A robot joint's brake is a spring steel disc that slips on the motor shaft between two friction plates. Design that plate; with two in each brake and two such joints an arm, 12,000 a year are needed. The shaft is 30 mm across with one flat, 14.1 mm from its centre, and has to turn the plate. The steel disc's hub rubs on it from 30.3 to 40 mm across, and a wave washer presses the stack with 520 N. Together the two plates should let the disc slip at about 3.7 N m, running dry. The lower plate also covers the motor's air gap, which ends at 70 mm across, from wear dust; the windings start at 73 mm across, 1 mm below it.

Bronze on steel gives a steady dry friction of about 0.2 once degreased. Two faces at a mean radius of 17.6 mm then slip at 2 × 0.2 × 520 N × 0.0176 m = 3.7 N m, which is the torque wanted.

Each plate passes half of that to the shaft. The bore is round at 30.3 mm with one straight side, 0.1 mm clear of the shaft's flat. The flat is only about 10 mm wide, so its edge pushes with roughly 1.85 N m / 0.005 m = 370 N on a plate 0.76 mm thick. Hard-rolled phosphor bronze strip is chosen to resist that; soft sheet would be more easily dented.

The outside is 72 mm. That overlaps the 70 mm air gap by 1 mm all round and stays inside the windings. Both plates are identical, so they cannot be mixed up, and the flat blank is simply cut from strip.

The model, in CadQuery:

```python
"""Large brake shield. A friction plate, which the shaft's flat drives."""

import cadquery as cq

SHIELD = 0.76
BRAKE_FLAT = 0.9

gap_d, brake_d = 70, 30

flat = (
    cq.Workplane("XY", origin=(brake_d / 2 + 0.1 - BRAKE_FLAT, 0, 0))
    .box(2 * BRAKE_FLAT, brake_d / 2, SHIELD, centered=(False, True, False))
)
shield = (
    cq.Workplane("XY")
    .circle(gap_d / 2 + 1)
    .circle(brake_d / 2 + 0.15)
    .extrude(SHIELD)
    .union(flat)
)

result = shield
```
